- A short mast that holds a robot's scanning lidar above its deck. It must lift out for service.
- Datum: the upper edge of the frame's upright square socket. The socket measures 46 × 46 mm inside, has 2 mm walls, and is open for 220 mm below the edge.
- An M6 cross bolt passes from front to rear, 11 mm below the datum. The socket's front hole is 6.6 mm and its rear hole 10.2 mm.
- The lidar's mount rests on the mast's top, 55 mm above the datum. Its 40.5 mm square spigot reaches 25 mm down inside, with an M5 cross bolt 42 mm above the datum.
- Load: a 200 N push by hand, 91 mm above the datum.
- The lidar should stay within 1° of upright.
- Dry outdoor use; one a year.

The mast must slide into a 46 mm socket and take a 40.5 mm spigot. Stock 45 × 45 × 2 mm tube does both, with 41 mm inside. Strength is no issue: 200 N × 91 mm on about 4,500 mm³ is 4 MPa, so plain S235 serves.

Uprightness sets the length. The tube has 1 mm of play across the socket. Reaching 104 mm down, it can lean by 1/104, or 0.55°. Half that depth would allow 1.1°. With 55 mm above the edge, the tube is 159 mm long.

The M6 hole is 6.6 mm in the front wall and 10.2 mm in the rear. A 10 mm sleeve enters from behind and seats on the inside of the front wall. The bolt then pulls the mast's front wall against the socket's, which takes up the play fore and aft without squeezing either tube.

The upper holes are 5.5 mm in both walls. The tube is sawn, drilled and powder-coated.

The part in build123d (millimetres):

```python
"""Lidar mast. z = 0 is its lower end, 104 mm below the socket's upper edge; +x is the front."""

import math
from functools import cache
from build123d import *

SIDES = (-1, 1)  # right, left
HOUSED = 0.02
CLEAR = {3: 3.4, 4: 4.5, 5: 5.5, 6: 6.6, 8: 9}  # ISO 273 clearance holes
TUBE, TUBE_WALL, TUBE_LOW = 25, 2, 84  # lower frame
CROSS_X = (-78, 80)
BEAM = 50
BEAM_X = -487
BEAM_HALF = 260
POST = 45
POST_LOW = 200
POST_TOP = 359
POST_BOLT_Z = 293
RAIL_END = -296
ARM_BOLTS = (135, 200)
B6001 = (12, 28, 8)
STEM_Y = 236
SKIRT_POST_X = -281
BEARER_X = -225
DECK_POST_Y = 148
PEG_SPIGOT = 10
MOUNT_BOLT = -13


def outline(corners, inset=0):
    """A face from anticlockwise corners (x, y) or (x, y, radius), moved in by inset."""
    points = [Vector(*c[:2]) for c in corners]
    edges, ends = [], []
    for k, c in enumerate(corners):
        a, b = (points[k] - points[k - 1]).normalized(), (points[(k + 1) % len(points)] - points[k]).normalized()
        turn = math.atan2(a.cross(b).Z, a.dot(b))
        left = Vector(-a.Y - b.Y, a.X + b.X).normalized()
        p = points[k] + left * inset / math.cos(turn / 2)
        r = c[2] - math.copysign(1, turn) * inset if len(c) > 2 and c[2] else 0
        run = r * abs(math.tan(turn / 2))
        ends.append((p - a * run, p + left * math.copysign(r, turn) * (1 / math.cos(turn / 2) - 1), p + b * run))
    for k, (start, mid, end) in enumerate(ends):
        if (start - ends[k - 1][2]).length > 1e-6:
            edges.append(Edge.make_line(ends[k - 1][2], start))
        if (end - start).length > 1e-6:
            edges.append(Edge.make_three_point_arc(start, mid, end))
    return Face(Wire(edges))


def oblong(x0, x1, y0, y1, r=0, inset=0):
    return outline([(x0, y0, r), (x1, y0, r), (x1, y1, r), (x0, y1, r)], inset)


def block(x0, x1, y0, y1, z0, z1, r=0, mode=Mode.ADD):
    return extrude(Pos(0, 0, z0) * oblong(x0, x1, y0, y1, r), z1 - z0, dir=(0, 0, 1), mode=mode)


def slab(width, depth, z0, z1, r=0, mode=Mode.ADD):
    return block(-width / 2, width / 2, -depth / 2, depth / 2, z0, z1, r, mode)


def pins(d, z0, z1, spots=((0, 0),), plane=Plane.XY, mode=Mode.ADD):
    """Cylinders along the plane's z."""
    with Locations(*[plane.location * Pos(x, y, (z0 + z1) / 2) for x, y in spots]):
        Cylinder(d / 2, abs(z1 - z0), mode=mode)


def holes(d, z0, z1, spots=((0, 0),), plane=Plane.XY):
    pins(d, z0, z1, spots, plane, Mode.SUBTRACT)


def square_tube(size, wall, length):
    slab(size, size, 0, length, 2 * wall)
    slab(size - 2 * wall, size - 2 * wall, 0, length, wall, Mode.SUBTRACT)


ALONG_X = Plane.YZ
ARM_START = CROSS_X[1] + TUBE / 2
SPINE_START = BEAM_X + BEAM / 2
ACCESS = 9
SWIVEL_SEAT = B6001[1] - HOUSED
SLEEVE_HOLE = 10.2
ACROSS = {
    "rail": [(CLEAR[4], ACCESS, SKIRT_POST_X - RAIL_END)],
    "arm": [(CLEAR[6], SLEEVE_HOLE, x - ARM_START) for x in ARM_BOLTS],
    "socket": [(CLEAR[6], SLEEVE_HOLE, POST_BOLT_Z - TUBE_LOW)],
    "post": [(CLEAR[6], SLEEVE_HOLE, POST_BOLT_Z - POST_LOW), (CLEAR[5], CLEAR[5], POST_TOP + MOUNT_BOLT - POST_LOW)],
    "spine": [(PEG_SPIGOT, PEG_SPIGOT, BEARER_X - SPINE_START)],
    "beam": [(*sizes, BEAM_HALF + side * y) for *sizes, y in ((CLEAR[6], SLEEVE_HOLE, DECK_POST_Y), (SWIVEL_SEAT, SWIVEL_SEAT, STEM_Y)) for side in SIDES],
}


def drilled_tube(size, wall, length, across=()):
    with BuildPart() as tube:
        square_tube(size, wall, length)
        for upper, lower, z in across:
            holes(upper, 0, size, [(0, z)], ALONG_X)
            holes(lower, -size, 0, [(0, z)], ALONG_X)
    return tube.part


@cache
def make_seat_post():
    return drilled_tube(POST, TUBE_WALL, POST_TOP - POST_LOW, ACROSS["post"])


result = make_seat_post()
```
